Our nail hopper has a 3 mm sheet floor with ten slots, 4 mm wide and 45 mm apart, open at the rear edge. They leave tongues 220 mm long that would sag and spread. One cross piece under the floor, 80 mm in front of the rear edge, must hold them in line.

Datum: the floor's top face and the centre of the middle tongue. Side walls stand 257 mm to each side. Nails up to 90 mm long hang through the slots by their heads, swing a little, and slide out to the rear past this piece. The hopper rocks about an axis at its rear edge, level with the floor's top; a fixed beam lies 180 mm from that axis.

The hopper holds 50 kg of nails. Twenty pieces a year.

The piece must touch every tongue yet let ten rows of hanging nails through, so it becomes a comb. It is laser cut from 5 mm S235 and welded to the floor's underside.

Ten notches, 14 mm wide at 45 mm pitch, give a 3.4 mm shank about 5 mm of swing a side. They reach 92 mm below the floor's top, 2 mm past the longest nail. Teeth 31 mm wide stay between them, one under each tongue.

An 18 mm web joins the teeth below. If it alone carried all 50 kg, the moment would be 490 N x 0.51 m / 8 = 31 Nm, or about 116 MPa on 270 mm³; S235 yields at twice that.

The comb is 510 mm long, 2 mm short of each wall. Its lower corner is 136 mm from the rocking axis and clears the beam.

The model, in FreeCAD:

```python
"""Hopper comb."""

import FreeCAD as App
import Part
from FreeCAD import Vector

TRACKS = 10
TRACK_PITCH = 45
TRACK_X = [(k - (TRACKS - 1) / 2) * TRACK_PITCH for k in range(TRACKS)]
COMB_H = 110
COMB_NOTCH = (14, 92)
HOPPER_HALF = 257
HOPPER_T = 3
HOPPER_COMB = (-80, 5)


def notch(x, width, depth):
    """A round-ended notch from y = 0 down to y = -depth, through the comb's thickness."""
    r = width / 2
    z = -1
    a = Vector(x - r, 0, z)
    b = Vector(x - r, r - depth, z)
    c = Vector(x + r, r - depth, z)
    d = Vector(x + r, 0, z)
    wire = Part.Wire([
        Part.makeLine(a, b),
        Part.Arc(b, Vector(x, -depth, z), c).toShape(),
        Part.makeLine(c, d),
        Part.makeLine(d, a),
    ])
    return Part.Face(wire).extrude(Vector(0, 0, HOPPER_COMB[1] + 2))


comb = Part.makeBox(2 * (HOPPER_HALF - 2), COMB_H - HOPPER_T, HOPPER_COMB[1],
                    Vector(-HOPPER_HALF + 2, -COMB_H, 0))
corners = [e for e in comb.Edges if abs(e.Length - HOPPER_COMB[1]) < 1e-6]
comb = comb.makeFillet(2, corners)
comb = comb.cut([notch(x, *COMB_NOTCH) for x in TRACK_X])

result = comb
Part.show(result)
```
